Design the drop-down front of a laser cutter, 200 a year. Datum: the cabinet's lower front left corner.

The opening runs from x = 60 to 1165 and from z = 22 to 346. The panel turns on two 7 mm bushes at y = 9, z = 34, one at each side, and folds down past level. Two wire stays, 374 mm long, run from y = 45, z = 300 on the frame to M5 studs on the panel. People lean on the open edge with 100 N.

Shut, it rests on magnets at y = 1.2, flush with the cabinet. Two finger latches snap into holes of 24 x 44 mm; their cams reach 45 mm up through slots in the bar above, at x = 142.5 and 1082.5. A safety switch points down from that bar at x = 930, y = 12. Its plunger must be pressed in to within 2 mm of the bar, and the panel meets it sideways.

A large, light door is a shallow tray: 1.2 mm steel, laser cut, with 16 mm flanges folded in on all four sides. It measures 1101 x 318 mm and leaves 2 mm at sides and top.

The bottom gap is 4 mm. As the panel drops, its lower front bend swings 11 mm below the pivot, and so clears the sill by about 1 mm.

The side flanges carry 7.3 mm pivot holes and, at z = 200, the stay studs. These let the panel open to 109°. With 100 N on its edge and its own 4 kg, each stay pulls about 165 N; on a 5 mm stud in 1.2 mm sheet that is 27 MPa.

The top edge needs more than its flange. Leaned on at mid-width, it bends with 95 N x 1101 mm / 4 = 26 N m; the top flange and the upper half of the sheet alone have a section modulus of 94 mm³, which would give about 275 MPa, and soft sheet steel may yield from 140 MPa. So a 12 x 3 mm steel bar is stitch-welded flat under the top flange, flush with its edge; it raises the modulus to 309 mm³ and brings the stress down to about 85 MPa. The bar ends 40 mm short of the panel's sides, so that it misses the magnets while the panel is fitted; out there the flange alone sees only about 40 MPa.

The top flange would catch the switch's plunger from the side. A tongue 20 mm wide therefore runs on from it and slopes down at 30° for 11 mm, so it lifts the plunger gently; its corners are rounded. The latch holes sit at z = 311, where the cams reach through the bar.

The part in FreeCAD (millimetres):

```python
"""Front panel."""

import math
import FreeCAD as App
import Part
from FreeCAD import Vector

SKIN = 1.2
CHEEK, COLUMN_X, GAP, RETURN = 60, 1165, 2, 16
LID_X = (CHEEK + GAP, COLUMN_X - GAP)
LID_MID = (CHEEK + COLUMN_X) / 2
CROSSBAR_Z = (346, 418)
PANEL_Z = (26, CROSSBAR_Z[0] - GAP)
PANEL_PIVOT = (9, 34)
STAY_HEAD = (9, 200)
STAY_STUD = 5
LATCH_HOLE = (24, 44)
PANEL_LATCHES = [(LID_MID + s * 470, 311) for s in (-1, 1)]
PANEL_GUARD = (930, 12)
RAMP_W, RAMP_KNEE, RAMP_LENGTH, RAMP_ANGLE, RAMP_CORNER = 20, RETURN + 2, 11, 30, 3
TOP_BAR = (1020, 12, 3)
X, Y, Z = (1, 0, 0), (0, 1, 0), (0, 0, 1)


def about(size, middle=0):
    return middle - size / 2, middle + size / 2


def across(axis, where, u, v):
    return {X: Vector(where, u, v), Y: Vector(u, where, v), Z: Vector(u, v, where)}[axis]


def prism(axis, span, corners):
    """An outline; a third number rounds that corner."""
    points = [across(axis, span[0], c[0], c[1]) for c in corners]
    bends = []
    for i, (p, c) in enumerate(zip(points, corners)):
        if len(c) < 3:
            bends.append((p, p, p))
            continue
        radius = c[2]
        before = (points[i - 1] - p).normalize()
        after = (points[(i + 1) % len(points)] - p).normalize()
        half = before.getAngle(after) / 2
        reach = radius / math.tan(half)
        middle = p + (before + after).normalize() * (radius / math.sin(half) - radius)
        bends.append((p + before * reach, middle, p + after * reach))

    edges = []
    for i, (start, middle, end) in enumerate(bends):
        if len(corners[i]) > 2:
            edges.append(Part.Arc(start, middle, end).toShape())
        edges.append(Part.LineSegment(end, bends[(i + 1) % len(bends)][0]).toShape())
    return Part.Face(Part.Wire(edges)).extrude(Vector(*axis) * (span[1] - span[0]))


def fold(axis, span, path, t):
    """Folded sheet: one face follows the path, and the metal lies to the right of it."""
    points = [Vector(p[0], p[1], 0) for p in path]
    ways = [(b - a).normalize() for a, b in zip(points, points[1:])]
    face, back = [], []
    for p, before, after in zip(points, ways[:1] + ways, ways + ways[-1:]):
        q = p + (before + after).cross(Vector(*Z)) * (t / (1 + before.dot(after)))
        turn = before.cross(after).z
        radii = ((), ()) if abs(turn) < 1e-9 else ((2 * t,), (t,)) if turn < 0 else ((t,), (2 * t,))
        face.append((p.x, p.y, *radii[0]))
        back.append((q.x, q.y, *radii[1]))
    return prism(axis, span, back + face[::-1])


def window(axis, span, size, radius, point):
    (u0, u1), (v0, v1) = about(size[0], point[0]), about(size[1], point[1])
    return prism(axis, span, [(u0, v0, radius), (u1, v0, radius), (u1, v1, radius), (u0, v1, radius)])


def hole(span, d, point):
    return Part.makeCylinder(d / 2, span[1] - span[0], across(X, span[0], *point), Vector(*X))


def make_front_panel():
    (left, right), (low, high) = LID_X, PANEL_Z
    angle = math.radians(RAMP_ANGLE)
    tip = (RAMP_KNEE + RAMP_LENGTH * math.cos(angle), high - RAMP_LENGTH * math.sin(angle))

    ramp = fold(X, about(RAMP_W, PANEL_GUARD[0]), [(RETURN, high), (RAMP_KNEE, high), tip], SKIN)  # a ramp that lifts the guard switch's plunger
    ends = [e for e in ramp.Edges if abs(e.Length - SKIN) < 1e-6]
    ramp = ramp.makeFillet(RAMP_CORNER, sorted(ends, key=lambda e: e.CenterOfMass.y)[-2:])

    flanges = fold(X, (left + 2 * SKIN, right - 2 * SKIN), [(RETURN, low), (0, low), (0, high), (RETURN, high)], SKIN)
    sides = fold(Z, (low + 2 * SKIN, high - 2 * SKIN), [(right, RETURN), (right, 0), (left, 0), (left, RETURN)], SKIN)
    bar = Part.makeBox(*TOP_BAR, Vector(LID_MID - TOP_BAR[0] / 2, RETURN - TOP_BAR[1], high - SKIN - TOP_BAR[2]))  # a bar, stitch-welded under the top flange
    panel = flanges.multiFuse([sides, ramp, bar]).removeSplitter()

    for latch in PANEL_LATCHES:
        panel = panel.cut(window(Y, (0, SKIN), LATCH_HOLE, 1, latch))
    panel = panel.cut(hole(LID_X, 7.3, PANEL_PIVOT))
    panel = panel.cut(hole(LID_X, STAY_STUD, STAY_HEAD))
    return panel.removeSplitter()


result = make_front_panel()
Part.show(result)
```
